This rotating shell is both the rim and the motor housing of a driven wheel; all positions are from the wheel's middle plane, outward positive. Outside it carries a tyre for a 164 mm rim, 48 mm wide, which needs a stop on the outer side. Inside it holds a magnet ring, 148 mm across, from -13 to 13, that runs 0.5 mm from the stator, and a 40 x 12 mm ball bearing from 12 to 24, which must locate the wheel both ways. Two brake discs with 50.3 mm square holes, between 15 and 21, are driven by it with 16 N m; the brake is 94 mm across and ends at 22.5, and the windings, 128 mm across, end at 17. A spigoted cover with eight M4 screws on a 156 mm circle closes it at -24, and a 132 x 3 mm cap with six M3 screws on 114 mm and a 100 x 2 mm O-ring closes the outside. Wheel load is 880 N; 200 a year.

For 200 a year a casting die would not pay, so I turn the shell from an aluminium billet and mill what isn't round. The 0.5 mm magnet gap decides the sequence: magnet seat, bearing seat and circlip groove are finished in one chucking, so they share an axis.

The rim is 8 mm thick, just enough for the cover's M4 threads with 2 mm on each side, and a 178 mm lip stops the tyre. A 3 mm ledge stops the magnet ring. The bearing lies between a 3 mm lip and a circlip, which locates it both ways.

The bearing's boss is milled to a 50 mm square with rounded corners, so it drives the brake discs directly; a 45 degree lead-in helps them on. Round it the floor is relieved to 19 mm for the windings and to 23.3 mm for the brake, where 3.7 mm of web remains. The outer face is dished for the cap and grooved for its O-ring. It is anodised.

CAD program (CadQuery, mm):

```python
"""Hub shell."""

import cadquery as cq

PITCH = {3: 0.5, 4: 0.7, 5: 0.8, 6: 1, 8: 1.25}  # ISO metric coarse
LEAD_IN = 0.5
RIM_D, RIM_HALF, LIP_D, HUB_HALF = 164, 24, 178, 30
DISH_D = 146
CAP_T = 3
CAP_CIRCLE = 114
CAP_SCREWS = 6
RING_D = 148
RING_HALF = 13
RING_LEDGE = 3
WHEEL_BEARING = (17, 40, 12, 24.4)  # 6203: bore, outside, width, inner ring
BOSS_D = 50
SHELL_FLOOR = 19
SHELL_HOLE = 34
OUTBOARD_Z, HUB_SEAT_TIGHT = 12, 0.03  # the bearing that locates the wheel; it has C3 play, in a seat at the tight end of N7 that grips up to 80 C
OUTBOARD_END = OUTBOARD_Z + WHEEL_BEARING[2]
BORE_GROOVE_D = 42.5
BORE_GROOVE_W = 1.85
BORE_EDGE = 3.85
SQUARE_Z = OUTBOARD_Z - BORE_GROOVE_W - BORE_EDGE
BRAKE_ROOM_D = 97
BRAKE_FLOOR = 23.3
SQUARE_D = 56
SQUARE_CONE = 5  # its lead-in, which is 2 on the flats
COVER_CIRCLE, COVER_SCREWS, COVER_THREAD = 156, 8, 12
GROOVE_W = 2.8
CAP_RING_D, CAP_GROOVE_DEEP, CAP_THREAD = 100, 1.5, 4  # the O-ring and the blind threads under the cap


def blind_threads(body, plane, diameter, count, size, depth):
    """A ring of tapped holes into the plane, drilled three pitches deeper."""
    return (
        body.copyWorkplane(cq.Workplane(plane))
        .polarArray(diameter / 2, 0, 360, count)
        .hole(size, depth)
        .polarArray(diameter / 2, 0, 360, count)
        .hole(size - PITCH[size], depth + 3 * PITCH[size])
    )


LIP_R, HUB_SEAT_R, DISH_Z = LIP_D / 2, (WHEEL_BEARING[1] - HUB_SEAT_TIGHT) / 2, HUB_HALF - CAP_T
SHELL_RIM = [(RIM_D / 2 - 0.7, -RIM_HALF), (RIM_D / 2, 0.7 - RIM_HALF), (RIM_D / 2, RIM_HALF), (LIP_R, RIM_HALF)]
SHELL_LIP = [(LIP_R - 2, HUB_HALF), (LIP_R, HUB_HALF - 2)]
SHELL_DISH = [(DISH_D / 2 + 1, HUB_HALF), (DISH_D / 2, DISH_Z)]
MAGNET_SEAT = [(RING_D / 2 + 0.6, -RIM_HALF), (RING_D / 2, 1 - RIM_HALF), (RING_D / 2, RING_HALF)]
SHELL_BOSS = [(SQUARE_D / 2, RING_HALF), (SQUARE_D / 2, SQUARE_Z + SQUARE_CONE), (SQUARE_D / 2 - SQUARE_CONE, SQUARE_Z)]
SHELL_BORE = [(HUB_SEAT_R + LEAD_IN, SQUARE_Z), (HUB_SEAT_R, SQUARE_Z + LEAD_IN), (HUB_SEAT_R, OUTBOARD_END), (SHELL_HOLE / 2, OUTBOARD_END), (SHELL_HOLE / 2, DISH_Z)]

drive_square = (
    cq.Workplane("XY", origin=(0, 0, SQUARE_Z))
    .circle(SQUARE_D / 2)
    .extrude(BRAKE_FLOOR - SQUARE_Z)
    .intersect(cq.Workplane("XY").rect(BOSS_D, BOSS_D).extrude(HUB_HALF))
)

shell = (
    cq.Workplane("XZ")
    .polyline(SHELL_RIM + SHELL_LIP[::-1] + SHELL_DISH + (MAGNET_SEAT + SHELL_BOSS + SHELL_BORE)[::-1])
    .close()
    .revolve(360, (0, 0, 0), (0, 1, 0))
)

# groove of the circlip
shell = shell.cut(cq.Workplane("XY", origin=(0, 0, OUTBOARD_Z)).circle(BORE_GROOVE_D / 2).extrude(-BORE_GROOVE_W))

# room for the end windings
winding_room = cq.Workplane("XY", origin=(0, 0, SQUARE_Z)).circle(RING_D / 2 - RING_LEDGE).extrude(SHELL_FLOOR - SQUARE_Z)
shell = shell.cut(winding_room.cut(drive_square))

# and for the brake
brake_room = cq.Workplane("XY", origin=(0, 0, SHELL_FLOOR)).circle(BRAKE_ROOM_D / 2).extrude(BRAKE_FLOOR - SHELL_FLOOR)
shell = shell.cut(brake_room.cut(drive_square))

cover_plane = cq.Plane(origin=(0, 0, -RIM_HALF), xDir=(1, 0, 0), normal=(0, 0, -1))
shell = blind_threads(shell, cover_plane, COVER_CIRCLE, COVER_SCREWS, 4, COVER_THREAD)

# groove of the cap's O-ring
shell = shell.cut(
    cq.Workplane("XY", origin=(0, 0, DISH_Z))
    .circle(CAP_RING_D / 2 + GROOVE_W)
    .circle(CAP_RING_D / 2)
    .extrude(-CAP_GROOVE_DEEP)
)

cap_plane = cq.Plane(origin=(0, 0, DISH_Z), xDir=(1, 0, 0), normal=(0, 0, 1))
shell = blind_threads(shell, cap_plane, CAP_CIRCLE, CAP_SCREWS, 3, CAP_THREAD)

result = shell
```
